A tubular cage protects the top of our 340 kg mower when it rolls over. Its two side rails need a tie near the front, where they slope down, so that they can't be pushed together or apart.

Both rails are steel tubes of 25 mm diameter. They run parallel there, 624 mm apart between centre lines. Take the line that joins their centres as datum; the tie lies on it, square to both rails. The bodywork's flat top is 35 mm below that line and has to stay clear.

If the machine lies on one shoulder, the tie may carry up to 1.7 kN along its length. It lives outdoors, and people will grab it. 120 machines a year, with one in each.

A straight tube is the lightest tie. I choose 22 × 2 mm S235, a little thinner than the rails, so that its end can wrap round a 25 mm tube and be welded all the way.

Along its length 1.7 kN gives 1,700 / 126 = 14 MPa. For buckling with hinged ends Euler's formula gives 34 kN, but the tube yields at 126 × 235 = 30 kN, so the formula doesn't hold here. By Eurocode 3's curve c, for cold-formed tube, it buckles at 0.58 × 30 = 17 kN, still ten times the load. It isn't meant to carry the machine's weight across its middle; the rails do that. It stands 24 mm clear of the bodywork, enough for fingers.

The tube is sawn to 612 mm and notched at both ends to the rails' 25 mm diameter. Both notches face the same way, so the tube sets the rails' distance by itself and needs no fixture of its own. It's welded into the cage and powder coated with it.

CAD program (FreeCAD, mm):

```python
"""Cross tube."""

import FreeCAD as App
import Part
from FreeCAD import Vector

CAGE_Y = 312
CAGE_D, POST_D, CAGE_WALL, NOTCH_LAND = 25, 22, 2, 6


def rod(d, a, b):
    way = b - a
    return Part.makeCylinder(d / 2, way.Length, a, way)


length = 2 * CAGE_Y
first = CAGE_D
second = CAGE_D

start = Vector(NOTCH_LAND, 0, 0)
end = Vector(length - NOTCH_LAND, 0, 0)
tube = rod(POST_D, start, end).cut(rod(POST_D - 2 * CAGE_WALL, start, end))

# each rod runs so that its seam lies clear of the tube
for x, d, y in ((0, first, POST_D), (length, second, -POST_D)):
    tube = tube.cut(rod(d, Vector(x, y, 0), Vector(x, -y, 0)))

result = tube
Part.show(result)
```
